This is the sump under an upright vacuum pump. A pickup on the shaft turns in the oil at 24,000 rpm and feeds the bearings. Heights are from the underside of the pump's base.
- Base: recess Ø130, 5.5 mm deep, with a 3 mm O-ring round its mouth; six M5 threads on Ø148.
- Pickup, on the axis: Ø22 at 8 mm down, tapering to Ø5 at its tip, 41 mm down.
- Oil: at least 230 ml, with the tip at least 10 mm under the surface. The oil must not swirl away from the tip.
- Four legs, Ø36, 90° apart on a Ø200 circle. They stand on a frame 65 mm down.
- A G1/4 sight glass at the oil's level and a G1/4 drain plug, both reached from the side, between the legs.
- Rough vacuum inside, air outside, 90 °C during a bake.

Depth is short, so I use the width. The cup is turned from 6061 bar, Ø130 outside and 57 mm deep, which leaves 8 mm over the frame. Its Ø160 rim clears the legs by 2 mm.

The upper part is a plain Ø112 bore. The lowest 19 mm is milled as five overlapping round pockets, Ø44 each, one in the middle and four round it. The metal left between them makes webs that stop the oil from turning with the pickup. The four outer pockets open into the middle one, so one drain empties them all.

With the level 21 mm down, the bore holds 128 ml and the pockets 129 ml, less about 2 ml for the pickup. Its tip is then 20 mm deep.

The walls are about 9 mm thick so that the G1/4 ports have thread to hold. A small flat at each port seats its seal. The drain's bore reaches to within half a millimetre of the floor. A spigot 5 mm high centres the cup and backs the O-ring.

CAD program (build123d, mm):

```python
"""Oil cup. The webs between its lobes keep the oil from swirling away from the pickup."""

from collections import namedtuple
from build123d import *

Bolts = namedtuple("Bolts", "size length count radius start vented", defaults=[False])
FIT = 0.03
EDGE = 0.5
SPIGOT = 5
PIPE_D = 13.157
PIPE_DRILLED = 15
CUP_R, CUP_IN, CUP_H, CUP_FLOOR, CUP_RIM_R, RIM_T = 65, 56, 57, -53, 80, 8
LOBE_R, LOBE_TOP, LOBES = 22, -34, [Location(), *PolarLocations(33.5, 4).local_locations]
OIL_LEVEL, OUTLET_H, CUP_PAD_X, CUP_PAD_W, CUP_PAD_TOP = -21, CUP_FLOOR + 7, 64, 24, -10
CUP_BOLTS = Bolts(5, 16, 6, 74, 30)
CLEAR = {3: 3.4, 4: 4.5, 5: 5.5, 6: 6.6, 8: 9}
GLASS_FACE, OUTLET_FACE = Plane((-CUP_PAD_X, 0, OIL_LEVEL), z_dir=(-1, 0, 0)), Plane((CUP_PAD_X, 0, OUTLET_H), z_dir=(1, 0, 0))


def turned(*corners, arc=360):
    """Revolves a section about z. A corner is (r, z), or (r, z, chamfer or fillet, size)."""
    with BuildSketch(Plane.XZ) as section:
        Polygon(*[corner[:2] for corner in corners], align=None)
        for r, z, ease, size in (corner for corner in corners if len(corner) == 4):
            ease(section.vertices().sort_by_distance((r, z, 0))[0], size)
    revolve(section.sketch, Axis.Z, arc)


def circle_of(bolts):
    return PolarLocations(bolts.radius, bolts.count, bolts.start).local_locations


def sink(face, radius, depth, places=(Location(),)):
    """Round holes into a face."""
    with BuildSketch(face) as holes, Locations(*places):
        Circle(radius)
    extrude(holes.sketch, -depth, mode=Mode.SUBTRACT)


def clear(face, bolts, depth):
    sink(face, CLEAR[bolts.size] / 2, depth, circle_of(bolts))


def top(z):
    return Plane.XY.offset(z)


with BuildPart() as cup:
    turned((0, -CUP_H), (CUP_R, -CUP_H, fillet, 3), (CUP_R, -RIM_T, fillet, 1), (CUP_RIM_R, -RIM_T, chamfer, EDGE),
           (CUP_RIM_R, 0, chamfer, EDGE), (CUP_R - FIT, 0), (CUP_R - FIT, SPIGOT, chamfer, EDGE), (CUP_IN, SPIGOT),
           (CUP_IN, LOBE_TOP), (0, LOBE_TOP))
    sink(top(0), LOBE_R, -CUP_FLOOR, LOBES)
    # flats and ports for the sight glass and the drain plug
    with Locations(top(CUP_PAD_TOP)), PolarLocations(CUP_PAD_X, 2):
        Box(CUP_PAD_W, CUP_PAD_W, CUP_H, align=(Align.MIN, Align.CENTER, Align.MAX), mode=Mode.SUBTRACT)
    for face in GLASS_FACE, OUTLET_FACE:
        sink(face, PIPE_D / 2, PIPE_DRILLED)
    clear(top(0), CUP_BOLTS, RIM_T)

result = cup.part
```
